On each side of a pool cleaner this piece stands still on the axle's end and keeps the wheel's outer bearing from sliding off, while the wheel turns round it. Taking the bearing's outer face as zero, the inner ring is 12 mm in the bore and 15.8 mm outside, the outer ring starts at 16.4 mm, and the wheel's hub, level with that face, has an opening 37.2 mm across; a screw with an 8 mm shoulder comes to rest with the underside of its 13 mm head, 5.5 mm high, at 2.2 mm. The wheel can push outward with about 20 N, no part of the bearing may be clamped, and the screw should not stand out where it could catch a liner. It sees sun and chlorinated water, and 40,000 are made a year.

The screw's head stops 2.2 mm from the bearing, so the floor under it is 2.1 mm thick. That leaves 0.1 mm of float: the cap holds the bearing but is never clamped, and the plastic can't creep under the screw.

Only a ring 15.2 mm across touches the inner race. Further out the underside stands back by 0.6 mm, and the rim by 1 mm, so neither rubs on the turning bearing or hub. At 36 mm across, the cap fills the wheel's opening with 0.6 mm to spare all round.

The dome is 8.5 mm high. The screw's head ends at 7.7 mm, sunk in a counterbore, so nothing sharp faces the liner. ASA stands the sun, and 20 N is a small load for it. It is injection moulded with dome and counterbore in the cavity, and hollowed underneath to keep the walls even.

The part in CadQuery (millimetres):

```python
"""Hub cap."""

import cadquery as cq

AXLE_END = 144
SHOULDER_D = 8
SHOULDER_L = 35
BOLT_HEAD = (13, 5.5)
CAP_R, CAP_H = 18, 8.5
SIDE_X, SIDE_WALL = 114, 2.8
INNER_X = SIDE_X - SIDE_WALL


def make_hub_cap():
    """Keeps the outer bearing on the axle. The screw's shoulder seats on its nut, so no plastic is clamped."""
    bore, well, floor = SHOULDER_D / 2 + 0.15, BOLT_HEAD[0] / 2 + 0.3, INNER_X + SHOULDER_L - AXLE_END - 0.1
    under = [(bore, 0), (7.6, 0), (7.7, 0.6), (well + 2.1, 0.6), (well + 2.2, 5.8), (CAP_R - 2.2, 4), (CAP_R - 2.1, 1), (CAP_R, 1)]
    rim, crown = (CAP_R - 0.1, 6.2), (9, CAP_H)
    half_section = (
        cq.Sketch()
        .polygon([*under, rim, crown, (well + 0.1, CAP_H), (well, floor), (bore, floor), under[0]])
        .vertices(cq.selectors.NearestToPointSelector((*rim, 0)))
        .fillet(1.5)
        .reset()
        .vertices(cq.selectors.NearestToPointSelector((*crown, 0)))
        .fillet(8)
        .reset()
    )
    return cq.Workplane("XZ").placeSketch(half_section).revolve(360, (0, 0, 0), (0, 1, 0))


result = make_hub_cap()
```
